A toothed belt drives the wrist-bending axis of a welding robot. This is the driven pulley, on the input shaft of the reducer. Distances are outward from the reducer's face.

- Shaft: 8 mm, ending at 14 mm, with a flat 3.5 mm from the axis that starts at 2 mm.
- Belt: HTD 3M, 9 mm wide, centred at 9 mm. The other pulley has 24 teeth and stands 363 mm away; the ratio is 1.25:1.
- The belt must not wander off over this long span.
- A cover stands at 22.5 mm.
- Peak torque 0.8 N m at up to 2,300 rpm, in both directions.
- The pulley must come off for service.
- 1,000 a year.

A ratio of 1.25 to a 24-tooth pulley means 30 teeth, so the tips are at 27.89 mm. Peak belt pull is only 0.8 / 0.0143 = 56 N. Aluminium 6061-T6 is enough and keeps inertia low; it is turned, grooved and anodised.

The tooth band is 10 mm for the 9 mm belt. Such a long belt needs a guide on both sides. Neither can be turned on: a 32 mm flange right against the teeth would stand 3.3 mm above the groove roots, and a hob or disc cutter would have no room to run out. So each end has a 16 mm step, 1.5 mm long, which lies 4.7 mm below the roots. Two equal 32 mm flange rings are pressed on these steps once the grooves are cut.

An M3 set screw goes in through the middle of the teeth and bears on the shaft's flat. That saves a separate hub, and the pulley is only 13 mm long. The 6 mm screw ends about 3 mm below the groove roots, clear of the belt. The bore is 8.02 mm, so the pulley slides off once the screw is loose.

The model, in FreeCAD:

```python
"""J5 reducer pulley. z runs outward from its inner end, which stands 2.5 mm from the reducer's face."""

import math
import FreeCAD as App
import Part
from FreeCAD import Vector

LEAD = 0.3  # lead-in chamfers
HTD = {3: (0.76, 1.28, 1, 0.25, 9)}  # ISO 13050, by pitch: off the pitch diameter; the groove's depth, root radius, tip radius and flank angle
MOTOR_FLAT = {8: 3.5, 14: 6}  # from the axis, by the shaft's diameter
WRIST_SHAFT = 8
SMALL_STEP = 16  # a rim is pressed on each step once the grooves are cut
BORE = 8.02

pitch, teeth = 3, 30
d = round(teeth * pitch / math.pi - HTD[pitch][0], 2)
z0, z1, length = 1.5, 11.5, 13  # where the teeth begin and end along the axis, and the whole length


def polar(r, angle):
    return Vector(r * math.cos(math.radians(angle)), r * math.sin(math.radians(angle)), 0)


def spun(points):
    """A half section (r, z), revolved about z. Its seam is on +y, where a groove is cut."""
    section = [Vector(0, r, z) for r, z in points]
    face = Part.Face(Part.makePolygon(section + section[:1]))
    return face.revolve(Vector(0, 0, 0), Vector(0, 0, 1), 360)


def turned():
    """The blank, with a chamfer on each outside corner."""
    step, rim, bore = SMALL_STEP / 2, d / 2, BORE / 2
    outer = [(step - LEAD, 0), (step, LEAD), (step, z0),
             (rim - LEAD, z0), (rim, z0 + LEAD), (rim, z1 - LEAD), (rim - LEAD, z1),
             (step, z1), (step, length - LEAD), (step - LEAD, length)]
    inner = [(bore + LEAD, length), (bore, length - LEAD), (bore, LEAD), (bore + LEAD, 0)]
    return spun(outer + inner)


def flank():
    """One side of the groove on +x: its root, both ends of its straight, and the middle and end of its tip radius, just over the rim."""
    _, depth, root, tip, angle = HTD[pitch]
    along, inward = polar(1, angle), polar(1, angle + 90)
    centre, reach = Vector(d / 2 - depth + root, 0, 0), d / 2 + 0.02 - tip
    start = centre + inward * (root + tip)
    corner = start + along * (math.sqrt(start.dot(along) ** 2 - start.Length ** 2 + reach ** 2) - start.dot(along))
    high, end = corner - inward * tip, corner * (1 + tip / reach)
    bulge = (high - corner) + (end - corner)
    middle = corner + bulge * (tip / bulge.Length)
    return centre - Vector(root, 0, 0), centre + inward * root, high, middle, end


def grooves():
    """The HTD grooves of the pulley, with a tooth on +x."""
    root, low, high, middle, end = flank()
    out = Vector(0.6, 0, 0)

    def other(p):
        return Vector(p.x, -p.y, p.z)

    edges = [
        Part.Arc(low, root, other(low)).toShape(),
        Part.LineSegment(other(low), other(high)).toShape(),
        Part.Arc(other(high), other(middle), other(end)).toShape(),
        Part.LineSegment(other(end), other(end) + out).toShape(),
        Part.LineSegment(other(end) + out, end + out).toShape(),
        Part.LineSegment(end + out, end).toShape(),
        Part.Arc(end, middle, high).toShape(),
        Part.LineSegment(high, low).toShape(),
    ]
    groove = Part.Face(Part.Wire(edges)).extrude(Vector(0, 0, z1 - z0))
    groove.translate(Vector(0, 0, z0))
    return [groove.rotated(Vector(0, 0, 0), Vector(0, 0, 1), (k + 0.5) * 360 / teeth) for k in range(teeth)]


def grub_hole(screw_d, z, tip, hub):
    """The hole of a set screw that bears on a shaft from +x, z along its hub."""
    through = hub - tip + 1  # thickness of a wall that is tapped right through
    return Part.makeCylinder(screw_d / 2, through + 2, Vector(hub - through - 1, 0, z), Vector(1, 0, 0))


wheel = turned()
wheel = wheel.cut(grooves())
wheel = wheel.cut(grub_hole(3, 6.5, MOTOR_FLAT[WRIST_SHAFT], d / 2))

result = wheel
Part.show(result)
```
